Service hoses enter a vacuum glove box through its side wall. At each entry a small ball valve sits outside and a hose leads on inside. The part to design carries both and passes through the wall.

- Wall: 304 stainless, 8 mm thick, with a 9.2 mm hole. The part is put in from outside. The joint must hold full vacuum for 12 hours.
- Outside: the valve has a female G1/8 thread, 8.5 mm deep, and a 3 mm passage. Its mouth comes to rest 6 mm from the wall's outer face. It is set in thread sealant.
- Inside: a soft hose of 8 mm bore is pushed on by hand and must not slip off.
- When open, the valve's lever points away from the wall. A hand pushes it sideways with up to 20 N, 41 mm from the wall.
- Argon, nitrogen or air passes through; the outside is wiped with water and 70% ethanol.
- 400 a year, with no money for moulds.

One turned piece does it all, so the only joint to seal at the wall is a single weld. It is 304, like the wall it is welded to.

A collar 14 mm across and 5 thick stops against the outer face and covers the 9.2 mm hole by 2.4 mm all round. Everything on its inner side is at most 9 mm across, so the barb passes through the hole.

The barb reaches 18 mm into the chamber. Its 7 mm tip enters the 8 mm hose easily, and the 9 mm crest stretches it. Behind the crest the waist drops to 7.6, so the hose closes in and grips the step.

Outside, the G1/8 thread starts after a relief 8.4 mm across and 2 long. This lets the valve run down to 1 mm from the collar. The thread is parallel and the valve seats on no face, so the sealant alone keeps air out there and holds the valve at its angle. The relief is the weakest section under the lever's push: 20 x 36 / 55 = 13 MPa.

The 4 mm bore is wider than the valve's 3 mm passage.

The part in CadQuery (millimetres):

```python
"""Utility nozzle. Through the wall: a barb for 8 mm hose inside, a thread for the valve outside."""

import cadquery as cq

WALL = 8
G18 = 9.73
SPIGOT_D = 9
SOCKET_D = 14
NOZZLE_COLLAR, NOZZLE_THREAD, NOZZLE_BARB, NOZZLE_BORE = 5, 9, 18, 4
BARB_TIP, BARB_WAIST, NOZZLE_RELIEF = (7, 5), (7.6, 9), (8.4, 2)  # diameter, length

tip = -WALL - NOZZLE_BARB
waist = tip + BARB_TIP[1] + 1
spigot = waist + BARB_WAIST[1]
thread = NOZZLE_COLLAR + NOZZLE_RELIEF[1]
top = NOZZLE_COLLAR + NOZZLE_THREAD

nozzle = (
    cq.Workplane("XZ")
    .polyline([
        (0, tip),
        (BARB_TIP[0] / 2, tip),
        (SPIGOT_D / 2, tip + BARB_TIP[1]),
        (SPIGOT_D / 2, waist),
        (BARB_WAIST[0] / 2, waist),
        (BARB_WAIST[0] / 2, spigot),
        (SPIGOT_D / 2, spigot),
        (SPIGOT_D / 2, 0),
        (SOCKET_D / 2, 0),
        (SOCKET_D / 2, NOZZLE_COLLAR),
        (NOZZLE_RELIEF[0] / 2, NOZZLE_COLLAR),
        (NOZZLE_RELIEF[0] / 2, thread),
        (G18 / 2, thread),
        (G18 / 2, top),
        (0, top),
    ])
    .close()
    .revolve(360, (0, 0), (0, 1))
    .faces(">Z").edges().chamfer(0.6)
    .faces(">Z").workplane(origin=(0, 0, top)).hole(NOZZLE_BORE)
)

result = nozzle
```
